A powered glove moves each finger through a cloth pocket over its tip. This part closes the pocket's open front.

Take the pocket's front edge as the datum plane. The pocket there is 18 mm wide and 15.5 mm deep inside, with a wall of 2 mm. Its inside corners have a radius of 2 mm on the nail side and 8 mm on the pad side. The end is sewn to that edge all round, after the pocket's other seams are closed.

When the glove draws the finger straight, the pocket is pulled back against the fingertip with up to 7 N. The skin may be numb, so nothing hard or sharp may touch it. Sweat and daily use are to be expected. The yearly number is 80,000.

A flat patch would put its seam allowance against the fingertip, so the end is a shallow dome. It is 2 mm faced neoprene shaped over a pad, which gives the form without darts or folds.

The rim copies the pocket's section: 22 x 19.5 mm outside and 18 x 15.5 mm inside, so the two edges meet flush for sewing. The dome stands 4 mm forward and leaves a hollow 2 mm deep for the fingertip.

Its outer edge is rounded at 3.7 mm and its inner edge at 1.7 mm, which keeps the wall near 2 mm round the bend. Spread over the inside area of some 250 mm², the 7 N pull presses on the skin with about 0.03 MPa, and with more where a round fingertip bears on less of it. That is over six times the 4.3 kPa or so at which the skin's capillaries close, and a numb finger gives no warning. The dome alone doesn't make a lasting pull safe: the controller must let the suction off after each stroke of a few seconds, and the fingertips must be looked at after each session.

The model, in FreeCAD:

```python
"""Pocket end."""

import FreeCAD as App
import Part
from FreeCAD import Vector

CLOTH_T = 2
FINGER_ROUND = (14, 3, 5.5, 9)
TIP_DOME = 4


def tip_dome(section, inset=0.0):
    """The closed end of a pocket; z points out of the fingertip, and y out of the nail."""
    back, back_r, side, pad_r = section
    grow = CLOTH_T / 2 - inset
    width = back + 2 * (back_r + grow)
    depth = back_r + side + pad_r + 2 * grow
    height = TIP_DOME - inset
    dome = Part.makeBox(width, depth, height, Vector(-width / 2, grow - depth, 0))
    for y, radius in ((grow, back_r + grow), (grow - depth, pad_r + grow)):
        corners = [
            e for e in dome.Edges
            if abs(e.CenterOfMass.y - y) < 1e-3 and abs(e.CenterOfMass.z - height / 2) < 1e-3
        ]
        dome = dome.makeFillet(radius, corners)
    rim = [e for e in dome.Edges if abs(e.CenterOfMass.z - height) < 1e-3]
    return dome.makeFillet(TIP_DOME - 0.3 - inset, rim)


section = FINGER_ROUND

end = tip_dome(section).cut(tip_dome(section, CLOTH_T))

result = end
Part.show(result)
```
